- Holds the pole of the operator's parasol on a soil testing rig. The pole is 24 mm in diameter and is dropped in from above by hand.
- It stands upright on a flat steel shelf of 2 mm sheet, which also closes it below. Its axis is 65 mm from the shelf's outer side and 45 mm from its front, and a rim 28 mm high runs round the shelf. The shelf is welded and painted as one frame.
- Wind: take 30 N sideways, 1.2 m above the shelf.
- The pole may lean by no more than 1 degree from its play.
- Rain, and 100 a year.

A length of round tube holds the pole. It stands on a plate of its own, which also closes it below, as the shelf's sheet is too thin to hold the tube. The bore is 25 mm, so the pole slides in with 1 mm of play. Over a depth of 130 mm that play allows 1 / 130, or 0.44 degrees of lean. A socket 50 mm deep would give 1.1 degrees and miss the limit.

The wind puts 30 x 1.2 = 36 N m on the foot. A 28 x 25 mm tube has a section modulus of 785 mm³, of which the drain's notch leaves about 630 at the foot, so the stress in the tube is 57 MPa, well inside S235.

The sheet alone would fail. Round the tube's foot it would have to take 36000 / (2 x pi x 14) = 409 N mm on each mm of width, which makes 6 x 409 / 2² = 614 MPa, over 2.6 times the 235 MPa at which S235 yields. It would buckle and crack at the weld. So the tube is welded onto a plate of S235, 150 x 150 mm and 5 mm thick, and the plate is welded all round onto the shelf, in the corner inside the rim. The plate sees 98 MPa, and about a quarter more beside the notch. It lies 5 mm in from the shelf's outer side and front, 1 mm clear of the rim's bends, so that it lies flat. Its nearest edge is 40 mm from the tube's axis, along the front rim. Even without the rim's help the sheet there would see 6 x 36000 / (2 x pi x 40) / 2² = 215 MPa, still below yield, and the rim stiffens it. The arc is held mostly on the plate, as it is thicker than the tube and the sheet.

The tube is sawn square at both ends, and needs no clamp: the pole's weight keeps it in. Without a drain, rain would stand in it when the pole is out, and rust it from inside. So its lower end has a notch 6 mm wide and 6 mm high, kept free of weld, which lets the water out over the plate. It then leaves the shelf by the gaps, about 4 mm wide, at the foot of the rim's corners; the plate can close only one of the four, and the others must stay open.

CAD program (CadQuery, mm):

```python
"""Parasol socket."""

import cadquery as cq

PLATE, PLATE_T, PLATE_CORNER = 150, 5, (-60, -40)  # the corner lies 5 in from the shelf's outer side and front
NOTCH = 6  # width and height of the drain, kept free of weld


def make_socket(outside, inside, height):
    """A round tube welded on a plate. The shelf is z = 0; x points away from its outer side, y away from its front."""
    plate = cq.Workplane("XY").box(PLATE, PLATE, PLATE_T, centered=False).translate((*PLATE_CORNER, 0))
    tube = (
        cq.Workplane("XY", origin=(0, 0, PLATE_T))
        .circle(outside / 2)
        .circle(inside / 2)
        .extrude(height)
    )
    notch = cq.Workplane("XY", origin=(0, 0, PLATE_T)).box(outside, NOTCH, NOTCH, centered=(False, True, False))
    return plate.union(tube).cut(notch)


result = make_socket(28, 25, 130)
```
